- Sits behind the contacts of a car charging plug and stops them from being pushed back when the plug goes into the car.
- Datum: the centre of the plug nose's rear flange, 64 × 90.5 mm with 13 mm corners; y up.
- Contacts end flush with that flange; wire barrels continue to the rear:
  - two DC at (±13.5, −27.75): shoulder 12 mm, barrel 8.5 mm
  - earth at (0, 20.75): shoulder 9.5 mm, barrel 7 mm
  - two pilot at (±8, 31.95): shoulder 6 mm, barrel 3.5 mm
- A temperature sensor, 4 × 12 mm and insulated against the barrel's voltage, must touch each DC barrel from below.
- Behind, a rib in the handle backs the edge, from 3.5 mm behind the flange; its opening is 58 × 82.5 mm. The handle's inside is 65 × 94 mm.
- Push: up to 100 N by hand, at worst on one DC contact. 1,000 V between the DC contacts; barrels get hot.
- 4,000 needed yearly.

This plate touches live, warm contacts at 1,000 V, so it is a flame-rated, glass-filled nylon. As a moulding it gets all its holes in one shot.

It copies the flange's outline, 64 × 90.5 mm, and is 3 mm thick, so the rib behind has 0.5 mm of play at most. Each hole is 0.5 mm larger than its barrel: 9, 7.5 and 4 mm. The barrels pass easily, and the shoulders overlap the plate by 1 to 1.5 mm.

If one DC contact takes the full 100 N, it presses on roughly 43 mm², under 3 MPa. Bending is harder on the plate, as the rib holds only its edge. Taken as a beam across the rib's 58 mm opening, with the contact 15.5 mm from one side, it sees 100 × 15.5 × 42.5 / 58 = 1,140 N·mm. A strip 35 mm wide, less 12.8 mm for the hole and its slot, then carries about 34 MPa. This nylon bears some 60 MPa even when warm and moist, so 3 mm is enough.

Below each DC hole a slot 4.1 mm wide opens into it. The sensor stands in the slot, directly against the barrel, with no plastic between to delay its reading. The plate has no ribs or bosses, so the mould is a simple open and shut one, with 1° of draft on the rim.

The model, in FreeCAD:

```python
"""Contact retainer."""

import math
import FreeCAD as App
import Part
from FreeCAD import Vector

DRAFT = 1
SENSOR_D = 4
WELL_FLAT = 18.9
DC_PITCH = 27
DC_DROP = 48.5
DC_WELL = 27
SHROUD, DC_SHROUD = 5.6, 4
NOSE_W = 64
NOSE_H = SHROUD + WELL_FLAT + DC_DROP + DC_WELL / 2 + DC_SHROUD
NOSE_R = 13
PLATE = 3
EARTH_Y = NOSE_H / 2 - SHROUD - WELL_FLAT
WAYS = {"dc": [(s * DC_PITCH / 2, EARTH_Y - DC_DROP) for s in (-1, 1)], "earth": [(0, EARTH_Y)],
        "pilot": [(s * 8, EARTH_Y + 11.2) for s in (1, -1)]}  # plus, minus; earth; control over minus, on the left of the plug's face, and proximity
CONTACTS = {"dc": (8, 12, 8.5, 5.5, 16), "earth": (6, 9.5, 7, 4.5, 14), "pilot": (3, 6, 3.5, 1.5, 8)}  # pin, body, barrel, its bore and length
SENSORS = [(x, y - (CONTACTS["dc"][2] + SENSOR_D) / 2) for x, y in WAYS["dc"]]  # bedded against the DC barrels


def lean(height, draft=DRAFT):
    return abs(height) * math.tan(math.radians(draft))


def outline(width, length, corner, z=0):
    """Rectangle with round corners, centred on the z axis."""
    x, y = width / 2 - corner, length / 2 - corner
    centres = [(x, y), (-x, y), (-x, -y), (x, -y)]
    arcs = [Part.makeCircle(corner, Vector(cx, cy, z), Vector(0, 0, 1), 90 * i, 90 * (i + 1))
            for i, (cx, cy) in enumerate(centres)]
    edges = []
    for arc, following in zip(arcs, arcs[1:] + arcs[:1]):
        edges += [arc, Part.makeLine(arc.valueAt(arc.LastParameter), following.valueAt(following.FirstParameter))]
    return Part.Wire(edges)


less = lean(PLATE)
plate = Part.makeLoft([outline(NOSE_W, NOSE_H, NOSE_R),
                       outline(NOSE_W - 2 * less, NOSE_H - 2 * less, NOSE_R - less, PLATE)], True, True)

for kind, places in WAYS.items():
    for x, y in places:
        plate = plate.cut(Part.makeCylinder((CONTACTS[kind][2] + 0.5) / 2, PLATE, Vector(x, y, 0)))

slot = Part.Face(outline(SENSOR_D + 0.1, 2 * SENSOR_D + 0.1, SENSOR_D / 2)).extrude(Vector(0, 0, PLATE))
for x, y in SENSORS:
    plate = plate.cut(slot.translated(Vector(x, y + SENSOR_D / 2, 0)))

result = plate
Part.show(result)
```
